This is the outer half of a 36 kg robot's left shank, and the half that hangs on the knee. 5,000 a year.

Datum: knee axis, x down, y back, z outward from the shank's middle plane, where the inner half meets yours.
- Knee output at z = 32: pilot 30, six M5 on a 40 circle, two 5 mm pins on the same circle. Peak torque 120 N m.
- The thigh's barrel, 99 mm across, turns about the knee axis up to z = 31.
- You hold the lower ankle drive at (159, -15.5), output face at z = 22: spigot 42, four M3 and two 3 mm dowels on a 52 circle, 25 N m.
- The upper ankle drive, 58 across at (89, -6), is held by the inner half; its rear reaches z = 34.5.
- The knee's cable comes out through the middle of its output, is tied down on your outside at (35, -4) and plugs into the upper drive from the knee side, at z = 32.7.
- Ankle pin at x = 300: a 10 mm bush, its flange seated at z = 13.65, 0.9 kN.
- Inner half: 5 mm dowels at (199, -27) and (251, -6); M4 at (129, -43), (129, 15), (212, -13), (264, -4).
- Calf cover: M3 at (-24, 13) and (236, -9).

The frame has to step outward over the thigh's barrel and still close a stiff beam with the inner half. I cast it in A380 as a tray open at z = 0, with 4 mm walls, and machine only the seats and holes.

The knee sits 32 mm off the middle plane, so the robot's 350 N on one leg bends the step with 11 N m on top of the knee's torque. The hub is therefore 7.5 mm thick, and four ribs rise 10.5 mm above it and run down the shank.

The lower drive's seat is faced to 3.5 mm. The upper drive passes through a 59 mm hole, with a slot on its knee side. Each fork cheek needs length for its bush, so mine is 7.35 mm thick.

The recess round the barrel breaks the tray's rim. Its edges lean 3°, so that the two die halves shut on each other there without scuffing.

CAD program (FreeCAD, mm):

```python
"""Left outer shank frame."""

import math
import FreeCAD as App
import Part
from FreeCAD import Vector

DRAFT = 1.5
LEAN = math.tan(math.radians(DRAFT))
STEP_DRAFT = 3  # of a notch's edges, along which cavity and core shut on each other
STEP_LEAN = math.tan(math.radians(STEP_DRAFT))
STOCK = 0.3  # machining stock on die castings
LEAD_IN = 0.4
SLIP = 0.02  # clearance of dowels, f7 pins and bonded bearings
PITCH = {2: 0.4, 2.5: 0.45, 3: 0.5, 4: 0.7, 5: 0.8, 6: 1.0}
CLEAR = {2: 2.4, 2.5: 2.9, 3: 3.4, 4: 4.5, 5: 5.5, 6: 6.6}
SHANK = 300
LARGE = dict(hub=5.5, flange_d=56, pilot_d=30, out_circle=40, out_screw=5, pin_d=5, wall=4)
MEDIUM = dict(d=58, plate=3.5, spigot_d=42, mount_circle=52, mount_screw=3, mount_count=4, dowel=(3, 12))
FRAME_DOWEL = (5, 12)
STOUT = 2  # more on hubs that carry their link as a cantilever
KNEE_FACE = 32
SHIN_HALF, FORK_HALF, FORK_DEPTH, SHANK_STEP, KNEE_CLEAR = 21, 13.65, 24, 123, 51.5
ANKLE_DRIVES = [(89, -6), (159, -15.5)]  # x and y
SHIN_OUTLINE = [(*ANKLE_DRIVES[0], 38), (*ANKLE_DRIVES[1], 36), (SHANK, 0, 11), (235, 213, -200)]
KNEE_PAD, KNEE_TOP, KNEE_RIB_TOP = (0, 0, 33), KNEE_FACE + LARGE["hub"] + STOUT, 50
KNEE_RIBS = [[(-8, 26, 2.5), (68, 25.5, 2.5)], [(-8, -26, 2.5), (70, -35.5, 2.5)], [(20, 11, 2.5), (56, 9, 2.5)], [(20, -13, 2.5), (56, -22, 2.5)]]
SHANK_BOSSES = [(129, -43), (129, 15), (212, -13), (264, -4)]
SHANK_DOWELS = [(199, -27), (251, -6)]
CALF_SCREWS = [(-24, 13), (236, -9)]
BUSH_D = 10
UP, DOWN = Vector(0, 0, 1), Vector(0, 0, -1)


def circle_of(centre, diameter, count, start=0.0):
    angles = [math.radians(start + 360 * k / count) for k in range(count)]
    return [centre + Vector(math.cos(a), math.sin(a), 0) * (diameter / 2) for a in angles]


def turned(points, at, along):
    """A closed polygon of (radius, z), revolved and set at a point with its z along a direction."""
    corners = [Vector(r, 0, z) for r, z in points]
    solid = Part.Face(Part.makePolygon(corners + corners[:1])).revolve(Vector(0, 0, 0), UP, 360)
    solid.Placement = App.Placement(at, App.Rotation(UP, along))
    return solid


def drilled(at, along, d, depth, tap=0, sink=0):
    r = (d - PITCH[d]) / 2 if tap else d / 2
    mouth = [(sink / 2, 0), (d / 2, (sink - d) / 2)] if sink else [(d / 2, 0)]
    thread = [(d / 2, tap), (r, tap)] if tap else []
    return turned([(0, 0), *mouth, *thread, (r, depth), (0, depth + r / math.tan(math.radians(59)))], at, along)


def tapped(at, along, size, length):
    """A blind thread, drilled three pitches deeper."""
    return drilled(at, along, size, length + 3 * PITCH[size], tap=length)


def tapped_through(at, along, size, thickness):
    return tapped(at, along, size, thickness + 2 * PITCH[size])


def dowel_hole(at, along, dowel):
    """Reamed for one half of a dowel (diameter, length)."""
    return drilled(at, along, dowel[0], dowel[1] / 2 + 1.5, sink=dowel[0] + LEAD_IN)


def belt(discs, inset, z):
    """The outline of a belt round discs, as a wire."""
    centres, radii = [Vector(x, y, z) for x, y, _ in discs], [r - inset for _, _, r in discs]
    normals = []
    for k in range(len(discs)):
        span = centres[k] - centres[k - 1]
        normals.append(math.atan2(span.y, span.x) - math.acos((radii[k - 1] - radii[k]) / span.Length))
    spot = lambda k, angle: centres[k] + Vector(math.cos(angle), math.sin(angle), 0) * radii[k]
    edges = []
    for k, (enter, leave) in enumerate(zip(normals, normals[1:] + normals[:1])):
        edges.append(Part.makeLine(spot(k - 1, enter), spot(k, enter)))
        circle = Part.Circle(centres[k], UP if radii[k] > 0 else DOWN, abs(radii[k]))
        arc = Part.ArcOfCircle(circle, circle.parameter(spot(k, enter)), circle.parameter(spot(k, leave)))
        edges.append(arc.toShape())
    return Part.Wire(edges)


def puck(discs, z0, z1, edge=0.0, inset=0.0, draft=DRAFT):
    """An outline drawn from z0 to z1 with draft; its far edge is rounded."""
    far_inset = inset + abs(z1 - z0) * math.tan(math.radians(draft))
    solid = Part.makeLoft([belt(discs, inset, z0), belt(discs, far_inset, z1)], True, True)
    if edge:
        far_edges = [e for e in solid.Edges if all(abs(v.Z - z1) < 1e-3 for v in e.Vertexes)]
        solid = solid.makeFillet(edge, far_edges)
    return solid


def oblong(x0, x1, y0, y1, r):
    return [(x0 + r, y0 + r, r), (x1 - r, y0 + r, r), (x1 - r, y1 - r, r), (x0 + r, y1 - r, r)]


def peg(x, y, d, z0, z1, lean=LEAN):
    """A round boss or core pin: d across at its tip z0, widening with draft to z1."""
    height = abs(z1 - z0)
    return Part.makeCone(d / 2, d / 2 + lean * height, height, Vector(x, y, z0), Vector(0, 0, z1 - z0))


FACING = 3  # room that the cutters clear over a seat


def seat_cutter(x, y, z, thick, bore, face_d):
    """Faces a seat that looks down and bores through the wall above it."""
    r = bore / 2
    points = [(0, FACING), (face_d / 2, FACING), (face_d / 2, 0), (r + 0.3, 0), (r, -0.3), (r, -thick - 1.6), (0, -thick - 1.6)]
    return turned(points, Vector(x, y, z), DOWN)


# One tray of the box beam. It holds one ankle drive and lets the other pass; it sits on the knee.
passing, held = ANKLE_DRIVES
wall, floor = LARGE["wall"], SHIN_HALF - MEDIUM["plate"] - STOCK
top, roof = KNEE_TOP, KNEE_FACE - STOCK
outline = [KNEE_PAD, *SHIN_OUTLINE, SHIN_OUTLINE[0]]
lower = oblong(SHANK_STEP, 400, -100, 100, 10)
cheek = FORK_HALF - STOCK
fork = oblong(SHANK - FORK_DEPTH, SHANK + 30, -40, 40, 5)

outer = puck(outline, 0, top, 2).cut(puck(lower, top + 1, SHIN_HALF))
outer = outer.multiFuse([puck(rib, top - 1, KNEE_RIB_TOP, 1.5) for rib in KNEE_RIBS]).removeSplitter()

room = puck(outline, -1, roof, 1, wall).cut(puck(lower, top + 1, floor, inset=-3.5))
room = room.cut(puck(fork, 30, cheek, inset=-2))
for x, y in SHANK_BOSSES + SHANK_DOWELS:
    room = room.cut(peg(x, y, 8, -2, 40))

windows = [
    peg(0, 0, LARGE["pilot_d"] - 2, roof, top + 1),
    puck(oblong(42, passing[0], passing[1] - 7.5, passing[1] + 7.5, 5), top + 1, roof),
    peg(*held, MEDIUM["spigot_d"] - 2, floor, SHIN_HALF + 1),
    peg(*passing, MEDIUM["d"] + 1, roof, top + 1),
]
gaps = [
    peg(0, 0, 2 * KNEE_CLEAR - 2, roof, -1, STEP_LEAN),
    puck(fork, -1, cheek, inset=(LEAN - STEP_LEAN) * abs(cheek + 1), draft=STEP_DRAFT),
]
frame = outer
for tool in [*windows, room, *gaps]:
    frame = frame.cut(tool)
frame = frame.removeSplitter()

seats = [
    seat_cutter(*held, SHIN_HALF - MEDIUM["plate"], MEDIUM["plate"], MEDIUM["spigot_d"], MEDIUM["d"] + 1),
    seat_cutter(SHANK, 0, FORK_HALF, SHIN_HALF - FORK_HALF, BUSH_D, 30),
    seat_cutter(0, 0, KNEE_FACE, LARGE["hub"] + STOUT, LARGE["pilot_d"], LARGE["flange_d"] + 1),
]
for seat in seats:
    frame = frame.cut(seat)

drive_centre, knee_centre = Vector(*held, SHIN_HALF), Vector(0, 0, KNEE_FACE)
mount_screw, mount_count = MEDIUM["mount_screw"], MEDIUM["mount_count"]
holes = [drilled(p, DOWN, CLEAR[mount_screw], MEDIUM["plate"] + 0.5, sink=2.24 * mount_screw)
         for p in circle_of(drive_centre, MEDIUM["mount_circle"], mount_count, 180 / mount_count)]
# Two dowels take the reaction torque from the housing through the clamp ring into the link
holes += [drilled(p, DOWN, MEDIUM["dowel"][0] + SLIP, MEDIUM["plate"] + 1.5)
          for p in circle_of(drive_centre, MEDIUM["mount_circle"], 2)]
holes += [dowel_hole(Vector(x, y, 0), UP, FRAME_DOWEL) for x, y in SHANK_DOWELS]
holes += [drilled(p, UP, CLEAR[LARGE["out_screw"]], LARGE["hub"] + STOUT + 1.5)
          for p in circle_of(knee_centre, LARGE["out_circle"], 6)]
holes += [drilled(p, UP, LARGE["pin_d"], LARGE["hub"] + STOUT + 2)
          for p in circle_of(knee_centre, LARGE["out_circle"], 2, 90)]
holes += [tapped(Vector(x, y, 0), UP, 4, 10.5) for x, y in SHANK_BOSSES]
holes += [tapped_through(Vector(x, y, KNEE_TOP if x < SHANK_STEP else SHIN_HALF), DOWN, 3, 8) for x, y in CALF_SCREWS]
for hole in holes:
    frame = frame.cut(hole)

result = frame.removeSplitter()
Part.show(result)
```
